- Drives one piston of an oil-free vacuum pump: it turns shaft rotation into a 10 mm stroke. The motor has a cylinder at each end, so a product needs two, or 3,000 a year.
- Shaft: 11 mm, with a 14 mm shoulder as datum. A flat, 4.5 mm from the axis, starts 13 mm outward of the shoulder. The throw points toward the flat.
- Ball bearing of the piston rod: 25 x 47 x 12 mm, from 0 to 12 mm, centred 5 mm off the shaft. Only its inner ring, 32 mm across, may be touched.
- The rod's eye also ends at 12 mm. Beyond it, everything within 45 mm of the shaft's axis is free.
- A fan hub, 17 mm across, bears on the outer face at 24 mm.
- Load: 318 N from the piston, so 318 x 5 mm = 1.6 N·m at starting; 1,450 rpm.
- The moving mass of rod and piston must be partly balanced.

Journal, collar and counterweight are one piece, so the weight can't be fitted at a wrong angle. All levels lie along the shaft, which suits pressing and sintering at 3,000 a year. Steel also puts much mass into little room. The bore is reamed and the journal ground for their fits; only the set screw's hole runs crosswise.

- **Journal:** 25.01 mm, a light press fit in the bearing, with a 1 mm lead-in. Beside the shaft the wall is 12.5 - 5 - 5.5 = 2.0 mm, and 1.7 mm at the lead-in's end.
- **Collar:** 30 mm across, so it touches only the inner ring. Its 2 mm height keeps the weight off the rod.
- **Counterweight:** 10 mm thick and 58 mm wide, opposite the throw. It reaches about 33 mm from the axis, inside the free 45.
- **Locking:** an M6 set screw, 19 mm from the shoulder, presses on the flat. The hub is 16.5 mm thick there, which gives it ample thread.

The model, in CadQuery:

```python
"""Eccentric."""

import cadquery as cq

SHAFT_D = 11
THROW = 5
BEARING_ID = 25
BEARING_W = 12
COLLAR_D, COLLAR_H, WEIGHT_R, WEIGHT_T, WEIGHT_TOP = 30, 2, 29, 10, 22
WEIGHT = [(-WEIGHT_R, -4, 3), (-WEIGHT_R, -WEIGHT_R, 20), (WEIGHT_R, -WEIGHT_R, 20), (WEIGHT_R, -4, 3), (16, -4, 7), (16, WEIGHT_TOP, 12), (-16, WEIGHT_TOP, 12), (-16, -4, 7)]
SET_SCREW_Z = BEARING_W + COLLAR_H + WEIGHT_T / 2
JOURNAL = [(BEARING_ID - 0.6, 0), (BEARING_ID + 0.01, 1), (BEARING_ID + 0.01, BEARING_W)]
COLLAR = [(COLLAR_D - 0.6, BEARING_W), (COLLAR_D, BEARING_W + COLLAR_H)]

# journal and collar, off the shaft's axis by the throw
journal = (
    cq.Workplane("XZ", origin=(0, THROW, 0))
    .polyline([(0, 0), *[(d / 2, z) for d, z in JOURNAL + COLLAR], (0, BEARING_W + COLLAR_H)])
    .close()
    .revolve(360, (0, 0, 0), (0, 1, 0))
)

# counterweight; the third number rounds that corner
weight = (
    cq.Workplane("XY", origin=(0, 0, BEARING_W + COLLAR_H))
    .polyline([(x, y) for x, y, r in WEIGHT])
    .close()
    .extrude(WEIGHT_T)
)
for x, y, r in WEIGHT:
    weight = weight.edges(cq.selectors.NearestToPointSelector((x, y, SET_SCREW_Z))).fillet(r)

shaft = cq.Workplane("XY").circle(SHAFT_D / 2).extrude(BEARING_W + COLLAR_H + WEIGHT_T)
set_screw = cq.Workplane("XZ", origin=(0, 0, SET_SCREW_Z)).circle(6 / 2).extrude(-WEIGHT_R)

result = journal.union(weight).cut(shaft).cut(set_screw)
```
